This is the sleeve that the user pulls back to free the bit of a cordless rotary hammer, often with dusty gloves. Positions run back from the rear face of the rubber nose cap.

- Cap: 32 mm across, with a hub of 20.5 mm from 0 to 2.4, bevelled from there to 19.5 mm at 3.4. At rest the sleeve must cover the hub, or the cap's bead can open.
- Spindle: 20.5 mm from 3.5 on; the sleeve slides on it.
- Steel locking ring, 28.1 mm outside and 4 mm long, fixed in the sleeve with its front at 10.5.
- Locking ball, 7 mm, centred at 11.5 to 12. When freed, its top rises to 12 mm from the axis, and nothing may press it down again.
- Spring behind the ring: 16 N at rest, 26 N pulled back.
- Torque collar behind: a nose of 56 mm from 23, and a face of 62.5 mm at 32.5 that stops the sleeve. Travel: 5.5 mm.
- 30,000 a year.

The sleeve must slide, hold a steel ring and give gloved fingers a grip, so I mould it in PA6-GF30. It is 27 mm long, which leaves the 5.5 mm of travel before the collar's face.

At the front, a land of 20.9 mm bore covers the cap's hub at rest and runs on the spindle when pulled. It is only 2.5 mm long: that covers the hub's full diameter, and leaves the last 0.9 mm of its bevelled end free. The bead stays shut all the same: to come off, it must swell from the spindle's 14 mm neck over its 17 mm head, which ends at 0.5. That takes 1.5 mm a side, and the land above leaves it 0.2 mm. With the sleeve right back, the land's rear corner is still about 0.5 mm from the risen ball, so the bit comes out. Behind it the bore opens to 24.6 mm, 0.3 mm above the ball.

The ring's seat is 28.01 mm, a press of 0.09 mm. A 2 mm skirt reaches over the collar's nose with at least 0.3 mm a side and keeps dust out.

The outside widens from 32 mm at the cap to 61 mm, with six scoops for the fingers. A ring-shaped recess, 6.5 mm deep and hidden by the cap, thins the front. The mould parts at the rear rim.

The part in FreeCAD (millimetres):

```python
"""Chuck sleeve."""

import FreeCAD as App
import Part
from FreeCAD import Vector

SLEEVE_X = 5
GUIDE_X = 15.5
CAP_D = 32
SLEEVE_D = 61
SLEEVE_L = 27
CONE_D = 52
CONE_L = 14.5
SCOOPS, SCOOP_R, SCOOP_AT, SCOOP_LEAN = 6, 5, (23.6, 0, 3.7), 27
SLEEVE_BORE, BALL_ROOM = (20.9, 2.5), 24.6  # its land runs on the cap's hub and the spindle, and stays ahead of the rising ball when pulled back to the collar
GUIDE_D = 28.1
GUIDE_L = 4

r, bore, land, grip, seat = SLEEVE_D / 2, SLEEVE_BORE[0] / 2, SLEEVE_BORE[1], GUIDE_D / 2 - 0.045, GUIDE_X - SLEEVE_X

origin, axis = Vector(0, 0, 0), Vector(0, 0, 1)

scoop = (
    Part.makeSphere(SCOOP_R, origin, axis, -90, 0, 360)
    .fuse(Part.makeCylinder(SCOOP_R, 2 * CONE_L))
    .rotated(origin, Vector(0, 1, 0), SCOOP_LEAN)
    .translated(Vector(*SCOOP_AT))
    .cut(Part.makeBox(2 * SLEEVE_D, 2 * SLEEVE_D, SLEEVE_D, Vector(-SLEEVE_D, -SLEEVE_D, CONE_L)))
)

profile = [
    (bore, 0), (13.7, 0), (13.9, 6.5), (14.9, 6.5), (15.1, 0), (CAP_D / 2, 0),
    (CONE_D / 2, CONE_L), (r - 0.2, CONE_L + 0.5), (r, SLEEVE_L), (r - 2, SLEEVE_L),
    (r - 2.2, CONE_L + 2.7), (22.7, CONE_L + 2.5), (17.4, 7.5), (16.2, 7.5), (16, 16),
    (grip + 0.1, 16), (grip, seat + GUIDE_L), (grip, seat), (BALL_ROOM / 2 + 0.1, seat),
    (BALL_ROOM / 2, land), (bore + 0.04, land),
]
outline = Part.makePolygon([Vector(x, 0, z) for x, z in profile + profile[:1]])
sleeve = Part.Face(outline).revolve(origin, axis, 360)
rims = [e for e in sleeve.Edges if isinstance(e.Curve, Part.Circle) and e.Curve.Radius > r - 0.5]
sleeve = sleeve.makeFillet(1, rims)
for i in range(SCOOPS):
    sleeve = sleeve.cut(scoop.rotated(origin, axis, 40 + i * 360 / SCOOPS))

result = sleeve
Part.show(result)
```
